When a robot's base axis overruns its range, a lug on the turntable must meet something solid. That something is a post in the cast-iron base, carrying a bought polyurethane bush of 40 mm bore, 56 mm outside diameter and 19 mm length.

The base offers a bored hole, 36 mm across and 45 mm deep, vented at the bottom. With the base's top face as zero, the lug sweeps past from 6 mm upward and strikes the bush from either side. At the drive's peak torque it pushes with 15 kN, centred 13 mm up. The bush must not climb off, and nothing may work loose in years of use around coolant mist. 300 are needed each year.

The post is a short cantilever, so I turn it in one piece from C45 bar and phosphate it against rust.

The shank is 36.04 mm across and is pressed into the 36 mm hole, which needs no thread or screw that could work loose. It goes 44 mm deep and leaves 1 mm under its end. At the base's top face the moment is 15,000 × 13 = 195 N m. On a 36 mm section, with a modulus of 4,580 mm³, that gives 43 MPa, so there is plenty left for a rough stop.

Above the hole the post widens to 40 mm, to fit the bush. The step lands on the base and sets the depth when the post is pressed in. The neck is 19 mm high, the bush's own length. A head 44 mm across and 4 mm thick keeps the bush down; the bush is slipped on from the shank's end before the post goes in.

The part in build123d (millimetres):

```python
"""Stop post."""

from functools import cache
from build123d import *

PLAY = 0.04  # added to the shank, for its press fit
LEAD = 0.5  # lead-in chamfers
POST_D = 36
POST_SUNK = 44
POST_SLEEVE, POST_HEAD = (56, 40, 19), (44, 4)  # the polyurethane bush lies between the head and the base
CUTS = []


def note(kind, name, at, **sizes):
    CUTS.append(dict(kind=kind, name=name, at=at, **sizes))


def spin(profile, at=Plane.XY, mode=Mode.ADD, rounds=()):
    """Revolves (radius, height) corners about the plane's normal; rounds are (corner number, radius)."""
    with BuildSketch(Plane(at.origin, x_dir=at.x_dir, z_dir=-at.y_dir)) as half:
        Polygon(*profile, align=None)
        for k, radius in rounds:
            fillet(half.vertices().sort_by_distance(profile[k])[0], radius)
    revolve(half.sketch, Axis(at.origin, at.z_dir), mode=mode)


def turn(profile):
    """A turned shape; its corners run out along the underside and up the outside, and the outer ones are broken."""
    broken = []
    for a, b, c in zip(profile[-1:] + profile, profile, profile[1:] + profile[:1]):
        back, on_ = (Vector(a) - Vector(b)).normalized(), (Vector(c) - Vector(b)).normalized()
        outer = b[0] > 0 and on_.cross(back).Z > 0.9
        broken += [tuple(Vector(b) + way * LEAD)[:2] for way in (back, on_)] if outer else [b]
    note("turn", "profile", Plane.XY, profile=broken)
    spin(broken)


@cache
def make_stop_post():
    r, neck, high, head = (POST_D + PLAY) / 2, POST_SLEEVE[1] / 2, POST_SLEEVE[2], POST_HEAD[0] / 2
    with BuildPart() as post:
        turn([(0, -POST_SUNK), (r, -POST_SUNK), (r, 0), (neck, 0), (neck, high), (head, high), (head, high + POST_HEAD[1]), (0, high + POST_HEAD[1])])
    return post.part


result = make_stop_post()
```
